Holds a 0.5 kg 3D camera beside a robot's tool. Datum: the tool flange's axis and face; x points to the camera.

Fixed points:
- Robot side: an upright flat at x = 39, 31 mm wide and 14 mm high, its middle 7 mm below the flange's face. It has two M4 threads at y = ±8.
- Camera side: a body 64 mm wide, with two M4 threads in each flank at x = 58 and 69, level with the flange's face to within 0.2 mm. Its rear starts at x = 53 and its front ends at x = 152.

Conditions:
- A knock of 150 N, up or down, on the camera's front must not bend the bracket for good. The camera would lose its calibration.
- Damp, dusty store.
- One on each robot, 1000 a year.

The camera has threads in both flanks, so a U of sheet can hold it: a web on the robot's flat and a cheek on each side, 64 mm apart inside. Two folds make the shape, with no welding to pull it out of true.

The web is the weak place, because a knock twists it between screws and cheeks. The moment is 150 N × 111 mm = 16.7 N m, half to each side. On a section 13 × 4 mm that gives about 150 MPa in shear. S235 yields in shear near 136 MPa; S355 holds to about 205 MPa. The web's 13 mm fits the 14 mm flat.

The bends have a 4 mm inner radius, equal to the thickness. The cheeks grow from 13 mm high at the web to 38 mm at their outer end, and carry two 4.5 mm holes each.

Laser cutting gives outline and holes in one go. Zinc plating keeps off rust.

CAD program (FreeCAD, mm):

```python
"""Scanner bracket. The tool flange's face lies at z = -54.2, with the robot above it; x = y = 0 is the flange's axis."""

import FreeCAD as App
import Part
from FreeCAD import Vector

FLANGE_REACH = 113.2
CLEARANCE = {2: 2.4, 2.5: 2.9, 3: 3.4, 4: 4.5, 5: 5.5, 6: 6.6, 10: 11}
BRANCH_Z = 59
FLANGE_FACE = BRANCH_Z - FLANGE_REACH
ADAPTER_T = 14
ADAPTER_FLAT = 39
SCANNER_X = (88, 152)
SCANNER_WIDTH = 64
BRACKET_T, BRACKET_BEND, BRACKET_WEB = 4, 4, 13
SCANNER_SCREWS = [(58, -54), (69, -54)]


def bent_strip(x0, x1, width, thickness, radius, z0, z1):
    """Sheet between z0 and z1, bent to a channel of that inner width and inner radius, with its web's outside at x0."""
    strip = Part.makeBox(x1 - x0, width + 2 * thickness, z1 - z0, Vector(x0, -width / 2 - thickness, z0))
    strip = strip.cut(Part.makeBox(x1 - x0, width, z1 - z0 + 2, Vector(x0 + thickness, -width / 2, z0 - 1)))
    for x, r in [(x0, radius + thickness), (x0 + thickness, radius)]:
        bends = [e for e in strip.Edges
                 if abs(e.CenterOfMass.x - x) < 0.01 and abs(e.CenterOfMass.z - (z0 + z1) / 2) < 0.01]
        strip = strip.makeFillet(r, bends)
    return strip


def bracket_screws(x):
    return [Vector(x, y, FLANGE_FACE - ADAPTER_T / 2) for y in (-8, 8)]


def bracket_cheek(y):
    """A cheek beyond its bend, with the middle of the sheet at y."""
    root, middle, half = ADAPTER_FLAT + BRACKET_T + BRACKET_BEND, FLANGE_FACE - ADAPTER_T / 2, BRACKET_WEB / 2
    corners = [(root, middle - half), (root + 4, middle - half), (SCANNER_X[0] - 3, -84), (SCANNER_X[0] - 3, -46), (root + 6, -46), (root + 4, middle + half),
               (root, middle + half)]
    outline = Part.makePolygon([Vector(x, y - BRACKET_T / 2, z) for x, z in corners + corners[:1]])
    cheek = Part.Face(outline).extrude(Vector(0, BRACKET_T, 0))
    cheek = cheek.makeFillet(3, [e for e in cheek.Edges
                                 if abs(e.CenterOfMass.y - y) < 0.01 and e.CenterOfMass.x > root + 1])
    for x, z in SCANNER_SCREWS:
        cheek = cheek.cut(Part.makeCylinder(CLEARANCE[4] / 2, BRACKET_T + 2, Vector(x, y - BRACKET_T / 2 - 1, z), Vector(0, 1, 0)))
    return cheek


y, middle = (SCANNER_WIDTH + BRACKET_T) / 2, FLANGE_FACE - ADAPTER_T / 2
strip = bent_strip(ADAPTER_FLAT, ADAPTER_FLAT + BRACKET_T / 2 + 7.5, SCANNER_WIDTH, BRACKET_T, BRACKET_BEND,
                   middle - BRACKET_WEB / 2, middle + BRACKET_WEB / 2)
bracket = strip.multiFuse([bracket_cheek(side * y) for side in (-1, 1)]).removeSplitter()
for at in bracket_screws(ADAPTER_FLAT - 1):
    bracket = bracket.cut(Part.makeCylinder(CLEARANCE[4] / 2, BRACKET_T + 2, at, Vector(1, 0, 0)))

result = bracket
Part.show(result)
```
